- Joins a power supply's steel cover to the steel roof of its server bay, for earth and shielding.
- Sits under the cover's top, which is 0.8 thick. Four windows, 6 wide and 12.5 long, are open to the bay at 8.6 pitch. Lengths run rearward from their front edge. Two 3.1 rivet holes, countersunk from above, lie 4.7 ahead of that edge and 15.6 apart, evenly about the middle of the four windows.
- The bay's roof lies 0.3 to 0.7 above the cover and slides on from the front as the unit goes in.
- An insulating film lies below. It is 0.5 under the cover's inner face at 8.5 ahead of the windows, and 1.4 under it at 9 behind their front edge. Nothing may scratch it.
- The contact must survive repeated swaps. One per unit, 100,000 a year.

Contact has to hold across a gap that varies by 0.4, so this is a spring: stainless 301 strip, 0.15 thick, formed in a progressive die.

One strip, 32 wide, carries four fingers, each 5 wide in its 6 wide window. Two flush rivets hold it under the cover.

Each finger rises 18 degrees from the front, so the incoming roof rides up it. It then turns down 21 degrees, which points the tip away from the roof. The crest stands 1.0 above the cover and is pressed down 0.3 to 0.7.

From the strip's edge to the crest is about 7.2 mm. Clamped at that edge, a finger would have 3 x 193,000 x 0.0014 / 7.2³ = 2.2 N/mm, and at 0.7 its root would see about 590 MPa. That is the ceiling, which spring-hard 301 bears and soft stainless would not.

But the rivets hold the strip 3.7 further forward, and the cover above it can't stop its edge from bending down. With 8 mm of strip to each finger, the give is (7.2³ / 0.0014 + (10.9³ - 7.2³) / 0.00225) / (3 x 193,000) = 1.2 mm/N, or about 0.9 N/mm. So a finger presses with roughly 0.3 to 0.6 N. That is light at the widest gap, so the contact's resistance is to be measured there on a sample before the die is made. The fingers are short, so their tips stay above the film.

The part in CadQuery (millimetres):

```python
"""Grounding clip, drawn where it sits in the power supply.

y runs rearward, with the windows' front edge at 181; z runs up, with the cover's inner face at 39.2.
"""

import math

import cadquery as cq

H = 40
T = 0.8  # sheet
RIVET_SINK = (3.1, 4, 90)
CLIP_X, CLIP_T, CLIP_R, CLIP_W, CLIP_Y = 1.5, 0.15, 1, 32, 172.5
FINGERS, FINGER_PITCH, FINGER_W = 4, 8.6, 5
FINGER_ROOT, FINGER_RISE, FINGER_FALL = 181.5, (6, 18), (3, 21)  # length and slope
CLIP_RIVETS = [(CLIP_X + x, 176.3) for x in (-7.8, 7.8)]


def along(point, length, slope):
    """The point a length away, at a slope in degrees."""
    a = math.radians(slope)
    return point[0] + length * math.cos(a), point[1] + length * math.sin(a)


def faces_at(point, before, after):
    """The points above and below a corner of the middle line, from the slopes beside it."""
    reach = CLIP_T / 2 / math.cos(math.radians(after - before) / 2)
    slope = (before + after) / 2
    return along(point, reach, slope + 90), along(point, reach, slope - 90)


def finger_places():
    return [CLIP_X + (k - (FINGERS - 1) / 2) * FINGER_PITCH for k in range(FINGERS)]


root = (FINGER_ROOT, H - T - CLIP_T / 2)
crest = along(root, *FINGER_RISE)
tip = along(crest, FINGER_FALL[0], -FINGER_FALL[1])

rise, fall = FINGER_RISE[1], -FINGER_FALL[1]
start_top, start_bottom = faces_at((FINGER_ROOT - 2, root[1]), 0, 0)
root_top, root_bottom = faces_at(root, 0, rise)
crest_top, crest_bottom = faces_at(crest, rise, fall)
tip_top, tip_bottom = faces_at(tip, fall, fall)

finger = (
    cq.Workplane("YZ")
    .polyline([
        start_top, root_top, crest_top, tip_top,
        tip_bottom, crest_bottom, root_bottom, start_bottom,
    ])
    .close()
    .extrude(FINGER_W / 2, both=True)
)
for (y, z), radius in (
    (root_top, CLIP_R),
    (root_bottom, CLIP_R + CLIP_T),
    (crest_top, CLIP_R + CLIP_T),
    (crest_bottom, CLIP_R),
):
    finger = finger.edges(cq.selectors.NearestToPointSelector((0, y, z))).fillet(radius)

clip_length = FINGER_ROOT - 1.5 - CLIP_Y
clip = (
    cq.Workplane("XY")
    .workplane(offset=H - T)
    .moveTo(CLIP_X, CLIP_Y + clip_length / 2)
    .rect(CLIP_W, clip_length)
    .extrude(-CLIP_T)
    .pushPoints(CLIP_RIVETS)
    .hole(RIVET_SINK[0])
)
for x in finger_places():
    clip = clip.union(finger.translate((x, 0, 0)))

result = clip
```
